One side of a robot's elbow has to do two jobs: close the elbow's bearing and carry a spring strut that pulls beside the arm.

Measured outward from the elbow's face:
- The bearing's outer ring, 110 mm across, lies 10 mm below the face in its bore. It must be held through a 0.5 mm shim, and greased from outside.
- The face has eight M8 threads on a 150 mm circle.
- The strut's head has a bush of 60 mm bore and 40 mm length, centred at 134.5 mm. Its near side stands at 64.5 mm.
- An M10 screw in the head, at 99.5 mm, can keep it from sliding off.
- The strut pulls up to 13.5 kN across the axis and swings within 12° either way.
- We build 200 robots a year, with one each.

Cap and pin are one piece, which removes a joint from a path that carries 13.5 kN × 134.5 mm = 1.8 kN m at the face. It is turned from heat-treated 42CrMo4 bar, and the pin is ground for the bush.

The flange is 180 mm across and 24 mm thick. Eight sunk M8 screws hold it, and the moment loads the worst one with about 6 kN. A 9.5 mm spigot fits the bearing's bore and presses the outer ring through the shim.

From the flange the section narrows to 84 mm, then to the 60 mm pin, with a shoulder 1 mm short of the strut's head. An 11 mm wide groove, 48 mm in diameter, takes the retaining screw. It is the most stressed section of the pin: 13.5 kN × 40.5 mm gives 50 MPa.

Grease enters through an M6 thread in the rim and a drilled way to a recess over the bearing.

The model, in build123d:

```python
"""Trunnion. The far cap of the elbow, whose pin carries the balancer."""

import math
from build123d import *

PITCH = {3: 0.5, 4: 0.7, 5: 0.8, 6: 1, 8: 1.25, 10: 1.5, 12: 1.75, 14: 2, 16: 2, 20: 2.5}
TAP_DRILL = {3: 2.5, 4: 3.3, 5: 4.2, 6: 5, 8: 6.8, 10: 8.5, 12: 10.2, 14: 12, 16: 14, 20: 17.5}
CLEARANCE = {3: 3.4, 4: 4.5, 5: 5.5, 6: 6.6, 8: 9, 10: 11, 12: 13.5, 16: 17.5, 20: 22}
COUNTERBORE = {6: 11, 8: 15, 10: 18, 12: 21, 16: 26, 20: 33}
SLIP = 0.03
SHIM = 0.5  # under each bearing cap; 0.1 to 1 is chosen at assembly to preload the taper rollers
EYE_W = 55
BALANCER_Z = 272
ELBOW_OD = 110
ELBOW_R = 90
ELBOW_OUT = 165
ELBOW_SPIGOT = 10
ELBOW_PCD = 150
GREASE_WAY_ANGLE = -135
GREASE_WAY_R = 44
GREASE_WAY_Z = 12
HEAD_FLAT = 70
TRUNNION_D = 60
TRUNNION_BUSH = (65, 40)
TRUNNION_GROOVE = (48, 11)
GROOVE_X = 35
ORIGIN = [(0, 0)]


def polar(r, angle, about=(0, 0)):
    return about[0] + r * math.cos(math.radians(angle)), about[1] + r * math.sin(math.radians(angle))


def circle_of(count, pcd, start=0, about=(0, 0)):
    return [polar(pcd / 2, start + 360 * k / count, about) for k in range(count)]


def spun(profile):
    """A solid of revolution about Z from corners (r, z); a third number is a corner's radius."""
    with BuildPart() as part:
        with BuildSketch(Plane.XZ) as sketch:
            Polygon(*[p[:2] for p in profile], align=None)
            for r, z, radius in (p for p in profile if len(p) == 3):
                fillet(sketch.vertices().sort_by_distance((r, z, 0))[0], radius)
        revolve(axis=Axis.Z)
    return part.solid()


def at_each(shape, points, z=0, way=1, plane=Plane.XY):
    return [plane.location * Pos(x, y, z) * Rot(0 if way > 0 else 180, 0, 0) * shape for x, y in points]


def radial(angle, about=(0, 0), z=0):
    """A plane on an axis along Z; it looks outward at angle."""
    return Plane((*about, z), (0, 0, 1), (*polar(1, angle), 0))


def tapped(size, depth, points, z, way=1, plane=Plane.XY, drilled=0):
    """Blind tapped holes in a face at z that looks along way, drilled three pitches deeper than the thread at least."""
    r, floor = TAP_DRILL[size] / 2, -max(depth + 3 * PITCH[size], drilled)
    return at_each(spun([(0, 1), (size / 2, 1), (size / 2, -depth), (r, -depth), (r, floor), (0, floor - 0.6 * r)]), points, z, way, plane)


def blind(d, depth, points, z, way=1, plane=Plane.XY):
    """Drilled holes that end in the drill's point."""
    return at_each(spun([(0, 1), (d / 2, 1), (d / 2, -depth), (0, -depth - 0.3 * d)]), points, z, way, plane)


def sunk(size, sink, through, points, z, way=1, plane=Plane.XY, d=None, above=1):
    """Counterbored clearance holes for socket screws."""
    big, r = (d or COUNTERBORE[size]) / 2, CLEARANCE[size] / 2
    return at_each(spun([(0, above), (big, above), (big, -sink), (r, -sink), (r, -through), (0, -through)]), points, z, way, plane)


def cut(*groups):
    add([shape for group in groups for shape in (group if isinstance(group, list) else [group])], mode=Mode.SUBTRACT)


def groove(d, low, high):
    return spun([(d / 2, low), (d / 2 + 10, low), (d / 2 + 10, high), (d / 2, high)])


GREASE_WAY, GREASE_OUTLET = radial(GREASE_WAY_ANGLE, z=GREASE_WAY_Z), polar(GREASE_WAY_R, GREASE_WAY_ANGLE)
GREASE_WAY_L, GREASE_OUTLET_D, ELBOW_RECESS = ELBOW_R - GREASE_WAY_R + 3, 3, 4


def grease_way():
    """From a nipple in the rim of an elbow cap to the recess over its bearing."""
    return tapped(6, 8, ORIGIN, ELBOW_R, 1, GREASE_WAY, GREASE_WAY_L) + blind(GREASE_OUTLET_D, GREASE_WAY_Z - ELBOW_RECESS, [GREASE_OUTLET], ELBOW_RECESS, -1)


BALANCER_MID = BALANCER_Z + EYE_W / 2
TRUNNION_SHOULDER, TRUNNION_END = BALANCER_MID - HEAD_FLAT - 1 - ELBOW_OUT, BALANCER_MID + TRUNNION_BUSH[1] / 2 - ELBOW_OUT
TRUNNION_PIN = (TRUNNION_D - 2 * SLIP, TRUNNION_SHOULDER, TRUNNION_END)
TRUNNION_NECK = (TRUNNION_GROOVE[0], *[BALANCER_MID - ELBOW_OUT - GROOVE_X + s * TRUNNION_GROOVE[1] / 2 for s in (-1, 1)])

r, inner, pin, low = ELBOW_OD / 2 - 0.05, ELBOW_OD / 2 - 6, TRUNNION_PIN[0] / 2, SHIM - ELBOW_SPIGOT
with BuildPart() as trunnion:
    add(spun([(0, ELBOW_RECESS), (inner, ELBOW_RECESS), (inner, low), (r - 0.5, low), (r, low + 0.5), (r, 0), (ELBOW_R, 0), (ELBOW_R, 22), (ELBOW_R - 2, 24), (52, 24),
              (42, 32), (42, TRUNNION_SHOULDER), (pin, TRUNNION_SHOULDER), (pin, TRUNNION_END - 1.5), (pin - 1.5, TRUNNION_END), (0, TRUNNION_END)]))
    cut(sunk(8, 9, 25, circle_of(8, ELBOW_PCD, 22.5), 24), groove(*TRUNNION_NECK), grease_way())

result = trunnion.part
```
